A gearmotor hangs beside the spindle of a welding positioner, shaft upward, and needs a bracket. Datum: the shaft's axis and the gearmotor's top face.

The gearmotor has a 22 mm pilot, 4 mm high, and four M5 threads in a 32 mm square. From 35 mm behind the axis, its round motor body rises 3 mm above the top face. On the shaft a pinion 40 mm across starts 7 mm up. It meets a gear 148 mm across, 90 mm away (78 mm to the side and 45 mm to the rear), whose underside is 8 mm up and spreads over the bracket.

The bracket hangs on a vertical wall, 42 mm in front of the axis, with a 2 mm insulating pad between. Two M6 screws come in through slots in the wall, 50 mm apart and 28 mm up; their middle is 9 mm to the side of the axis, away from the gear. The wall's slots allow 1 mm of sideways setting.

At peak the teeth push with 900 N, 16 mm up. There is no access behind the wall once the motor is in. 200 a year.

The gears leave 7 mm above the motor's face, so the plate under them can be 6 mm at most if it is to keep 1 mm from the pinion. I use that full 6 mm, in S235, laser-cut and bent once into an L. The tooth force acts 12 mm below the screws: 900 × 12 on a 6 mm leg, 56 mm wide without the holes, gives 32 MPa. The force also passes up to 51 mm to the side of the leg's middle and twists it: 3 × 900 × 51 / (68 × 6²) gives 56 MPa of shear. Together they come to about 102 MPa, less than half the yield of S235.

The motor's screws lie partly under the pinion. Their holes are therefore countersunk from above, and the heads end flush. A reamed 22 mm hole centres the pilot, so the screws don't locate the shaft.

The floor is 68 mm wide and 70 mm long; the leg rises to 38 mm. It has two M6 threads tapped straight into the 6 mm sheet, because nobody can reach a nut behind it. The bracket has round holes, as the wall's slots already give the adjustment.

The part in CadQuery (millimetres):

```python
"""Motor bracket, drawn where it sits in the positioner: the shaft's axis is at x = 77.94, y = -56, the gearmotor's top face at z = -42. z points up, and the wall lies toward -y."""

import math
import cadquery as cq

SPINDLE_Y = -11  # y of the spindle's axis, which is also the gear's
PLATE = 5
CLEAR = {3: 3.4, 4: 4.5, 5: 5.5, 6: 6.6, 8: 9, 10: 10.5}  # clearance holes by thread
DECK_FRONT = -103
BRACKET_X, BRACKET_WIDTH, BRACKET_SCREWS, BRACKET_SCREW_Z = 87, 68, 50, -14
BRACKET_T, BRACKET_Z, BRACKET_TOP, BRACKET_REAR = 6, -42, -4, -26
SINK = 2.24  # ISO 10642: head across, by thread
INSULATION = 2
MODULE = 2
GEAR_TEETH = 72
PINION_TEETH = 18
MESH_ANGLE = -30
CENTRES = MODULE * (GEAR_TEETH + PINION_TEETH) / 2
MOTOR_X, MOTOR_Y = CENTRES * math.cos(math.radians(MESH_ANGLE)), SPINDLE_Y + CENTRES * math.sin(math.radians(MESH_ANGLE))
MOTOR_PILOT = 22
MOTOR_SCREWS = 32

t, half = BRACKET_T, BRACKET_WIDTH / 2
face = DECK_FRONT + PLATE + INSULATION  # the wall's outer face
front = face + 2 * t  # where the floor meets the bend

# floor, bend and wall, in profile
bracket = (
    cq.Workplane("YZ", origin=(BRACKET_X, 0, 0))
    .moveTo(BRACKET_REAR, BRACKET_Z)
    .lineTo(front, BRACKET_Z)
    .tangentArcPoint((face, BRACKET_Z + 2 * t), relative=False)
    .lineTo(face, BRACKET_TOP)
    .lineTo(face + t, BRACKET_TOP)
    .lineTo(face + t, BRACKET_Z + 2 * t)
    .tangentArcPoint((front, BRACKET_Z + t), relative=False)
    .lineTo(BRACKET_REAR, BRACKET_Z + t)
    .close()
    .extrude(half, both=True)
)

# round corners of the floor and the wall
bracket = bracket.edges("|Z and >Y").fillet(t)
bracket = bracket.edges("|Y and >Z").fillet(t)

bracket = (
    bracket.copyWorkplane(cq.Workplane("XZ", origin=(BRACKET_X, face, BRACKET_SCREW_Z)))
    .rarray(BRACKET_SCREWS, 1, 2, 1)
    .hole(6, t)  # M6
)

bracket = (
    bracket.copyWorkplane(cq.Workplane("XY", origin=(MOTOR_X, MOTOR_Y, BRACKET_Z + t)))
    .pushPoints([(0, 0)])
    .hole(MOTOR_PILOT, t)
    .rarray(MOTOR_SCREWS, MOTOR_SCREWS, 2, 2)
    .cskHole(CLEAR[5], SINK * 5, 90, t)
)

result = bracket
```
